A baggage vehicle's belt deck sits on a pedestal, and this is the pedestal's end wall; the same wall should serve front and rear.

Datum: the wall's outer face, the vehicle's middle plane and the ground. It stands on the floor plate, 2.28 mm thick with its top at 25.3 mm and slots for two tabs at y = ±220, and carries the deck's underside at 251. Two deck beams, 20 mm wide, bear on it at y = ±200, and M8 screws hold the deck's cleats there at 226 high. Two lengthwise rails pass through, y = 112 to 140 each side, up to 100 high. The side skirts' inner faces are at y = ±417.7. Above 128 high, the pedestal's side panels leave ±374 free and are screwed on with M5 at y = ±358, 200 and 232 high.

At the front, each wheel spring's bracket takes two M6 at y = ±307.5, 104 and 140 high, with up to 413 N acting 45 mm inside the wall. At the rear, a static strap hangs on an M5 screw at y = 0, 60 high. Two upright electronics plates are lowered in between the walls. Their end tongues, y = 137.7 to 140 each side, reach to 14.5 mm from the outer face and must pass the flange on the way down; each is screwed to a 4.76 mm brace, welded under the flange at y = 133 to 137.7. The brace's tenon, 18 to 30 mm from the outer face, stands up into the flange beside the tongue and places the brace. Cables must pass. A person on the deck's end can put 2 kN on one beam.

Seen from the front it is a wide foot with a narrower wall above. Below 86 mm it reaches the side skirts' inner faces; above, it stops at ±372, inside the panels.

It is 3.04 mm S235, lasered with every opening and folded once. The 30 mm top flange turns inward, stiffens the edge and seats the deck. Under one beam, 2,000 N / (20 × 3.04) gives 33 MPa, so this gauge is ample in bearing.

Notches 28.4 mm wide drop over the rails, and two 20 mm tabs set the wall in the floor. Four 36 mm holes pass cables. The deck's M8 threads are weld nuts, centred by their collars in 10.5 mm holes; the M5 threads are self-clinching nuts, since the sheet is too thin to tap. The spring brackets' holes are plain 6.6 mm. Two slots are cut into the flange. Every hole pattern is symmetrical, so one part serves both ends.

The model, in CadQuery:

```python
"""Bulkhead. End wall of the pedestal, its outer face on x = 0; the top flange carries the deck."""

import cadquery as cq

SKIN = 1.52
SKIRT_T = 2.28
FRAME_T = 3.04
HEAVY = 4.76
CLEAR = {3: 3.4, 4: 4.5, 5: 5.5, 6: 6.6, 8: 9}
CLINCH = {4: (5.4, 7.9, 2), 5: (6.4, 8.7, 2)}  # self-clinching nuts: hole, body, height
WELD_HOLE = 10.5
SIDES = (1, -1)  # the far side first, then the near one
SKIRT_Y = 420
SKIRT_TOP = 90
FLOOR_Z, FLOOR_T = 23, SKIRT_T
FLOOR_TOP = FLOOR_Z + FLOOR_T
TAB = 20
BULKHEAD_TAB_Y = 220
RAIL_Y = 140
RAIL_TOP = 100
RAIL_FLANGE = 28
PEDESTAL_L = 388
DECK_Z = 251
BULKHEAD_X = PEDESTAL_L / 2 - SKIN
BULKHEAD_Y, BULKHEAD_FLANGE = 372, 30
CLEAT_SCREW_Z = 226
PEDESTAL_SCREW_Y, PEDESTAL_SCREW_Z = 358, (200, 232)
WAY_HIGH, WAY_LOW, WAY_D = (235, 140), (60, 70), 36  # cable ways in the bulkheads (y, z)
STRAP_Z = 60  # screw of the static strap
ROCKER_Y = 320
ROCKER_T = 25
ROCKER_MID = ROCKER_Y - ROCKER_T / 2
SPRING_SCREW_Z = (104, 140)
PANEL_L = 318
TONGUE = (19, 20)
TONGUE_WAY = 1.5
BRACE_Y = RAIL_Y - SKIRT_T - HEAVY / 2
DECK_BEAM_Y = 200

# the bend has an inside radius of FRAME_T
folded = (
    cq.Workplane("XZ")
    .moveTo(0, FLOOR_TOP)
    .lineTo(0, DECK_Z - 2 * FRAME_T)
    .tangentArcPoint((-2 * FRAME_T, 2 * FRAME_T))
    .lineTo(-BULKHEAD_FLANGE, DECK_Z)
    .lineTo(-BULKHEAD_FLANGE, DECK_Z - FRAME_T)
    .lineTo(-2 * FRAME_T, DECK_Z - FRAME_T)
    .tangentArcPoint((FRAME_T, -FRAME_T))
    .lineTo(-FRAME_T, FLOOR_TOP)
    .close()
    .extrude(BULKHEAD_Y, both=True)
)

tabs = (
    cq.Workplane("YZ")
    .pushPoints([(s * BULKHEAD_TAB_Y, FLOOR_Z + FLOOR_T / 2) for s in SIDES])
    .rect(TAB, FLOOR_T)
    .extrude(-FRAME_T)
)

# notches that place the braces and pass the electronics plates' tongues
near, far = BRACE_Y - HEAVY / 2, RAIL_Y + TONGUE_WAY
notch_end = PANEL_L / 2 + TONGUE[0] + TONGUE_WAY - BULKHEAD_X
notches = (
    cq.Workplane("XY", origin=(0, 0, DECK_Z))
    .pushPoints([(notch_end - BULKHEAD_FLANGE / 2, s * (near + far) / 2) for s in SIDES])
    .rect(BULKHEAD_FLANGE, far - near)
    .extrude(-FRAME_T)
)

inner, shoulder = SKIRT_Y - SKIRT_T, SKIRT_TOP - 4
result = (
    cq.Workplane("YZ")
    .moveTo(0, (FLOOR_TOP + shoulder) / 2)
    .rect(2 * inner, shoulder - FLOOR_TOP)
    .extrude(-FRAME_T)
    .union(folded)
    .pushPoints([(s * (RAIL_Y - RAIL_FLANGE / 2), 0) for s in SIDES])  # notches over the rails
    .rect(RAIL_FLANGE + 0.4, 2 * RAIL_TOP + 0.4)
    .cutBlind(-FRAME_T)
    .pushPoints([(s * y, z) for s in SIDES for y, z in (WAY_HIGH, WAY_LOW)])
    .circle(WAY_D / 2)
    .cutBlind(-FRAME_T)
    .union(tabs)
    .cut(notches)
    .pushPoints([(s * DECK_BEAM_Y, CLEAT_SCREW_Z) for s in SIDES])
    .circle(WELD_HOLE / 2)
    .cutBlind(-FRAME_T)
    .pushPoints([(s * ROCKER_MID, z) for s in SIDES for z in SPRING_SCREW_Z])
    .circle(CLEAR[6] / 2)
    .cutBlind(-FRAME_T)
    .pushPoints([(0, STRAP_Z), *[(s * PEDESTAL_SCREW_Y, z) for s in SIDES for z in PEDESTAL_SCREW_Z]])
    .circle(CLINCH[5][0] / 2)
    .cutBlind(-FRAME_T)
)
```
